A toy puppy's right ear gets pulled with 90 N and is often the first thing to hit the floor in a drop of 850 mm. It must not come off or leave a hard point. 100,000 a year.

It sits where the head's front and rear shells meet. Datum: the point where the ear passes the head's wall, on the joint plane; u outward and 45° up, v across it in that plane, w forward, in mm.

- Rear shell: a slot through the wall, which is 2 thick; the slot is 11 wide along v, with its floor at w -2.75. Inside, two pegs, 3.0 across where the ear sits, stand at u -6.3, v ±4.2, and pass the joint plane.
- Front shell: closes the slot at w 0.
- The carton allows the ear 40 above the datum and 25 beyond it sideways.

Both demands, the pull and the drop, point to a soft ear that is held by its shape and not by glue. It is moulded in a firm TPE of 90 Shore A.

The root starts as a tongue, 11 x 3 mm, which 90 N loads with 2.7 MPa. Inside the wall it widens to 17 mm, so shoulders of 3 mm catch behind the slot. Two holes of 2.9 mm stretch over the pegs; each bears 45 N on 3 x 3 mm, or 5.0 MPa. The tongue is 0.25 mm thicker than the slot, so the closed shells squeeze it and the ear does not wobble.

The visible part is a cupped leaf. It is about 6 mm thick near the head and thins toward the edge, where a rounded rim rises up to about 8.5 mm in front. Its tip stands 25 mm above the datum, well inside the carton. The side toward the head is cut to the head's own curve, so it lies close against it.

The part in FreeCAD (millimetres):

```python
"""Right ear, drawn as a left one and mirrored.

It is in the head's axes: x points to the puppy's left, y up and z forward. The brief's datum lies at (-29.5, 63, 0); its u runs toward -x and +y, and its w is z.
"""

import math
import FreeCAD as App
import Part
from FreeCAD import Vector


class Bead:
    """An egg-like body. Called with a point (along, across, deep), it tells about how far outside that lies."""

    def __init__(self, length, width, depth, full=(2, 2, 2, 2, 2), taper=(0, 0, 0)):
        self.length = length  # from its widest place to each end
        self.width = width  # half the width
        self.depth = depth  # to each side of its parting
        self.full = full  # toward each of those five: 2 is an ellipse, 3 is nearly square
        self.taper = taper  # how the width and the two depths grow along it

    def __call__(self, along, across, deep):
        run = min(max(2 * along / sum(self.length), -1.5), 1.5)
        u = abs(along / self.length[along > 0]) ** self.full[along > 0]
        v = abs(across / self.width / math.exp(self.taper[0] * run)) ** self.full[2]
        w = abs(deep / self.depth[deep > 0] / math.exp(self.taper[1 + (deep > 0)] * run)) ** self.full[3 + (deep > 0)]
        return ((u + v + w) ** 0.4 - 1) * (sum(self.length) + 2 * self.width + sum(self.depth)) / 6


WALL = 2
SKULL_Y, SKULL = 38.2, Bead((32.3, 37.8), 39.3, (31, 35.2), (3, 2, 2.3, 2, 2.8), (-0.05, 0.09, 0))
SNOUT_Y, SNOUT_Z, SNOUT = 22.3, 25.2, Bead((14.9, 23.6), 27.6, (15, 21.8), (2.4, 2, 2, 2, 2.3), (-0.12, 0, 0.2))
EYE_AT, EYE_YAW, EYE_PITCH = (22, 49, 21.6), 39, 18.5
EYE_R = 12.2
EYE_DISH_R = 45  # the hollow round each eye
EAR_CENTRE = (24, 59)
EAR_OUTLINE = ((15.8, 65, 8.3), (19.8, 73, 8.5), (25.5, 80, 7.5), (32.8, 86, 5), (38.8, 88.3, 3.5), (43.5, 84.5, 4), (45.5, 74, 5.2),
               (44.5, 62, 5.5), (41.5, 51, 4.2), (36.5, 44, 3), (26, 45, 4), (16, 54, 7))  # x, y, height of the rim
EAR_ROWS = ((0, -6, 0), (0.25, -5.85, 0), (0.45, -5.4, 0), (0.62, -4.7, 0), (0.77, -3.8, 0), (0.89, -2.7, 0), (0.97, -1.4, 0), (1, 0, 0),
            (0.985, 0, 0.45), (0.94, 0, 0.82), (0.87, 0, 1), (0.8, 0, 0.85), (0.75, 0.1, 0.45), (0.69, 0.2, 0.1), (0.6, 0.2, 0), (0.45, 0.2, 0),
            (0.2, 0.2, 0), (0, 0.2, 0))  # from the back round to the front: share of the outline, z, share of the rim's height
EAR_ROOT, EAR_ROOT_TURN, EAR_TONGUE, EAR_HEAD, EAR_ROOT_DEEP = (29.5, 63), 45, 11, 17, 3
EAR_ROOT_LONG = 10.5
EAR_PEG = 3
EAR_PEGS = ((-6.3, 4.2), (-6.3, -4.2))


def sin(degrees):
    return math.sin(math.radians(degrees))


def cos(degrees):
    return math.cos(math.radians(degrees))


def blend(a, b, radius):
    """Two bodies as one, with a fillet between them."""
    return min(a, b) - max(radius - abs(a - b), 0) ** 2 / (4 * radius)


class Form:
    """A sculpted body: how far outside it a point lies, its centre and rough size, where its seam is, and how closely its skin follows it."""

    def __init__(self, reach, centre, size, seam, around, within):
        self.reach = reach
        self.centre = centre
        self.size = size
        self.seam = seam
        self.around = around
        self.within = within


def spot(form, way):
    """Where a ray from the centre leaves the body, and the normal there."""
    def on_ray(t):
        return [c + t * v for c, v in zip(form.centre, way)]
    near, far = 0.2, 1.8
    for _ in range(6):
        middle = (near + far) / 2
        near, far = (middle, far) if form.reach(*on_ray(middle)) < 0 else (near, middle)
    inner, outer = form.reach(*on_ray(near)), form.reach(*on_ray(far))
    x, y, z = on_ray(near + (far - near) * inner / (inner - outer))
    steps = ((0.3, 0, 0), (0, 0.3, 0), (0, 0, 0.3))
    return (x, y, z), [form.reach(x + i, y + j, z + k) - form.reach(x - i, y - j, z - k) for i, j, k in steps]


def under(form, way, inset):
    """That place, moved in by a wall."""
    place, normal = spot(form, way)
    depth = inset / math.hypot(*normal)
    return tuple(p - n * depth for p, n in zip(place, normal))


def ring(form, rise, inset):
    a, b, c = form.size
    turns = [form.seam + 360 * k / form.around for k in range(form.around)]
    return [under(form, (a * cos(rise) * cos(turn), b * cos(rise) * sin(turn), c * sin(rise)), inset) for turn in turns]


def loop(points):
    curve = Part.BSplineCurve()
    curve.interpolate(Points=[Vector(*p) for p in points], PeriodicFlag=True, Parameters=[float(k) for k in range(len(points) + 1)])
    return curve


def positions(curve, shares):
    """Points at these shares of the curve's length."""
    length, start = curve.length(), curve.FirstParameter
    return [curve.value(curve.parameterAtDistance(length * share, start)) for share in shares]


def faired(rings, within):
    """One smooth skin over rings of points; the first and the last ring are its poles."""
    rings = [rings[0][:1] * len(rings[0]), *rings[1:-1], rings[-1][:1] * len(rings[0])]
    surface = Part.BSplineSurface()
    surface.approximate(Points=[[Vector(*p) for p in points + points[:1]] for points in rings],
                        DegMin=3, DegMax=3, Continuity=2, Tolerance=within, ParamType="ChordLength")
    return Part.Solid(Part.Shell([surface.toShape()]))


def skin(form):
    count = 3 * form.around // 4
    return faired([ring(form, -90 + 180 * k / count, 0) for k in range(count + 1)], form.within)


def rim(form, inset, start, end):
    """The body's outline at its parting, moved in and drawn up from one height to another."""
    outline = loop([(x, y, start) for x, y, _ in ring(form, 0, inset)[::2]])
    return Part.Face(Part.Wire([outline.toShape()])).extrude(Vector(0, 0, end - start))


EYE_AXIS = (sin(EYE_YAW) * cos(EYE_PITCH), sin(EYE_PITCH), cos(EYE_YAW) * cos(EYE_PITCH))


def head_reach(x, y, z):
    """The skull, dished round each eye, and the snout that grows out of it."""
    off = (math.hypot(x, 3) - EYE_AT[0], y - EYE_AT[1], z - EYE_AT[2])
    out = sum(a * b for a, b in zip(off, EYE_AXIS))
    dish = out - (sum(a * a for a in off) - out ** 2 - EYE_R ** 2) / (2 * EYE_DISH_R)
    return blend(-blend(-SKULL(y - SKULL_Y, x, z), -dish, 2), SNOUT(y - SNOUT_Y, x, z - SNOUT_Z), 4)


HEAD_FORM = Form(head_reach, (0, SKULL_Y, 0), (39, 35, 36), 90, 112, 0.2)


def make_left_ear():
    x0, y0 = EAR_CENTRE
    outline = [(p.x, p.y, p.z) for p in positions(loop(EAR_OUTLINE), [k / 72 for k in range(72)])]
    section = Part.BSplineCurve()
    section.interpolate(Points=[Vector(20 * share, z, 6 * lift) for share, z, lift in EAR_ROWS])
    rows = [(p.x / 20, p.y, p.z / 6) for p in positions(section, [k / 60 for k in range(61)])]

    # a tongue through the head's wall, with a pierced head inside it
    place = App.Placement(Vector(EAR_ROOT[0], EAR_ROOT[1], 0), App.Rotation(Vector(0, 0, 1), EAR_ROOT_TURN)).toMatrix()
    root = Part.makeBox(2 * EAR_ROOT_LONG, EAR_HEAD, EAR_ROOT_DEEP, Vector(-EAR_ROOT_LONG, -EAR_HEAD / 2, -EAR_ROOT_DEEP))
    for u, v in EAR_PEGS:
        root = root.cut(Part.makeCylinder((EAR_PEG - 0.1) / 2, EAR_ROOT_DEEP, Vector(u, v, -EAR_ROOT_DEEP)))
    root = root.transformed(place).common(rim(HEAD_FORM, WALL + 0.25, -2 * EAR_ROOT_DEEP, 1))
    tongue = Part.makeBox(7, EAR_TONGUE, EAR_ROOT_DEEP, Vector(-3.5, -EAR_TONGUE / 2, -EAR_ROOT_DEEP))
    root = root.fuse(tongue.transformed(place)).removeSplitter()

    ear = faired([[(x0 + (x - x0) * share, y0 + (y - y0) * share, z + lift * high) for x, y, high in outline] for share, z, lift in rows], 0.08)
    ear = ear.cut(skin(HEAD_FORM))
    return ear.fuse(root).removeSplitter()


result = make_left_ear().mirror(Vector(0, 0, 0), Vector(1, 0, 0))
Part.show(result)
```
